Inside a robot's forearm a hollow shaft carries the wrist's bend drive, 38 Nm and at peak 98 Nm, from a wheel at the back to a gear at the front, while a 14 mm shaft turns inside it. Lengths count forward from the wheel's rear face: wheel hub 0 to 25 mm, ball bearings 53.5 to 66.5 and 603 to 616 mm, gear hub 616 to 641 mm, all on a 30 mm diameter, with 30 mm lip seals at 70 to 77 and 595 to 602 mm, and thrust washers of the inner shaft at −4 and 645.5 mm that need 0.2 mm of float. Both hubs are pressed on, bored 0.03 mm under the shaft, and carry the peak torque by friction; a 5 × 5 × 16 mm key midway along each, the two in line, only sets its angle. The inner shaft runs in four needle bearings of 20 mm outside and 14 mm length, two near each end, the forearm leaves 41 mm of clear bore, and 1,500 shafts are needed a year.

The shaft is long, hollow and lightly loaded, so I start from drawn 42CrMo4 tube, 31.75 mm outside and 19.05 mm inside, and machine only its ends. They are turned to 30 mm, induction-hardened for the seal lips, and ground.

Length is 649.3 mm, which leaves the 0.2 mm of float. Each end is bored to 19.978 mm for 56 mm, a press fit for two needle bearings. The outer one sits 1 mm deep and the other 42 mm, so the pair keeps the inner shaft from tilting.

The weakest place is the 3 mm keyway over that bore. Counted as a plain 24 mm tube, it sees 98,000 / 1,405 = 70 MPa at peak. Over the 591 mm between the hubs the shaft twists by 9 mrad at peak. Circlip grooves outside both hubs keep them from creeping off.

The model, in build123d:

```python
"""Outer shaft, built about z, which runs forward; the wheel's rear face lies at z = 130."""

from collections import namedtuple
from build123d import *

UP = Rot(0, 0, 0)
FORWARD = Rot(0, 90, 0)
LEAD_IN = 0.5
NEEDLE_GRIP = (0.022, 0.03)  # the bore for a needle bearing is this much under it: in steel, in aluminium
Key = namedtuple("Key", "width height length shaft hub")  # DIN 6885 A, with the depths of its keyways
SMALL_KEY = Key(5, 5, 16, 3, 2.3)
BEND_HUB_LENGTH = 25
Bearing = namedtuple("Bearing", "kind number bore outside width")
SHAFT_BEARING, SHAFT_NEEDLES = Bearing("ball", 6006, 30, 55, 13), Bearing("needle", "HK1414 RS", 14, 20, 14)
SHIM = 0.5  # DIN 988, measured at assembly and ground to size
CIRCLIPS = {12: (11.5, 1), 14: (13.4, 1), 30: (28.6, 1.5)}  # DIN 471, by shaft: groove, thickness


def groove(shaft, face, way):
    """Profile points of a circlip groove beside a hub's face."""
    bottom, thick = CIRCLIPS[shaft]
    a, b = sorted((face, face + way * (thick + 0.1)))
    return [(shaft, a), (bottom, a), (bottom, b), (shaft, b)]


OUTER_D = SHAFT_BEARING.bore
TURN_WHEEL_X = 125
BEND_WHEEL_X = 130
BEND_GEAR_X, TURN_GEAR_X = 771, 777
THRUST_WASHER, INNER_FLOAT = (14.2, 26, 1), 0.2  # the inner shaft's gears stand against its shoulders, and it floats on the outer shaft between them
OUTER_ENDS, OUTER_STOCK = (TURN_WHEEL_X + THRUST_WASHER[2], TURN_GEAR_X - SHIM - THRUST_WASHER[2] - INNER_FLOAT), (31.75, 19.05)
NEEDLE_DEPTHS = (1, 42)  # two needle bearings at each end keep the inner shaft square under its overhung gear; the deep ones run in grease
NEEDLE_SEAT = NEEDLE_DEPTHS[1] + SHAFT_NEEDLES.width  # the needle bearings' seals part the oil of the gear case from that of the wrist
NEEDLE_BORE = SHAFT_NEEDLES.outside - NEEDLE_GRIP[0]
OUTER_SHAFT = [(NEEDLE_BORE, OUTER_ENDS[0]), (OUTER_D, OUTER_ENDS[0]), *groove(OUTER_D, BEND_WHEEL_X, -1), (OUTER_D, 210), (OUTER_STOCK[0], 210),
               (OUTER_STOCK[0], 722), (OUTER_D, 722), *groove(OUTER_D, BEND_GEAR_X, 1), (OUTER_D, OUTER_ENDS[1]), (NEEDLE_BORE, OUTER_ENDS[1]),
               (NEEDLE_BORE, OUTER_ENDS[1] - NEEDLE_SEAT), (OUTER_STOCK[1], OUTER_ENDS[1] - NEEDLE_SEAT), (OUTER_STOCK[1], OUTER_ENDS[0] + NEEDLE_SEAT), (NEEDLE_BORE, OUTER_ENDS[0] + NEEDLE_SEAT)]
OUTER_KEYS = [BEND_WHEEL_X + BEND_HUB_LENGTH / 2, BEND_GEAR_X - BEND_HUB_LENGTH / 2]


def outline(*corners):
    """A sketch through corners (u, v) or (u, v, radius)."""
    anticlockwise = sum(a[0] * b[1] - a[1] * b[0] for a, b in zip(corners, corners[1:] + corners[:1])) > 0
    with BuildSketch() as sketch:
        Polygon(*[corner[:2] for corner in corners[::1 if anticlockwise else -1]], align=None)
        for u, v, radius in [corner for corner in corners if len(corner) > 2]:
            fillet(sketch.vertices().sort_by_distance((u, v, 0))[0], radius)
    return sketch.sketch


def chamfered(profile, size=LEAD_IN):
    """The profile, which runs anticlockwise, with a lead-in at each square outer corner."""
    points = []
    for before, here, after in zip(profile[-1:] + profile, profile, profile[1:] + profile):
        a, b = Vector((before[0] - here[0]) / 2, before[1] - here[1]), Vector((after[0] - here[0]) / 2, after[1] - here[1])
        if here[0] and len(here) == 2 and abs(a.dot(b)) < 1e-6 and a.cross(b).Z < 0 and min(a.length, b.length) > 3.4 * size:
            points += [(here[0] + 2 * size * v.X / v.length, here[1] + size * v.Y / v.length) for v in (a, b)]
        else:
            points.append(here)
    return points


def turn(profile, place=UP, mode=Mode.ADD):
    """Revolves a profile about the z of that place."""
    section = place * (Plane.XZ * outline(*[(d / 2, *rest) for d, *rest in profile]))
    revolve(section.faces(), Axis.Z.located(place), mode=mode)


def key_place(key, shaft, z):
    """Where a key lies in a shaft about z: on the floor of its keyway, toward +x."""
    return Pos(shaft / 2 - key.shaft, 0, z) * FORWARD


def shaft_keyways(key, shaft, stations, axis=UP):
    for z in stations:
        with BuildSketch(Plane(axis * key_place(key, shaft, z))) as slot:
            SlotOverall(key.length, key.width)
        extrude(slot.sketch, key.height, mode=Mode.SUBTRACT)


with BuildPart() as shaft:
    turn(chamfered(OUTER_SHAFT))
    shaft_keyways(SMALL_KEY, OUTER_D, OUTER_KEYS)

result = shaft.part
```
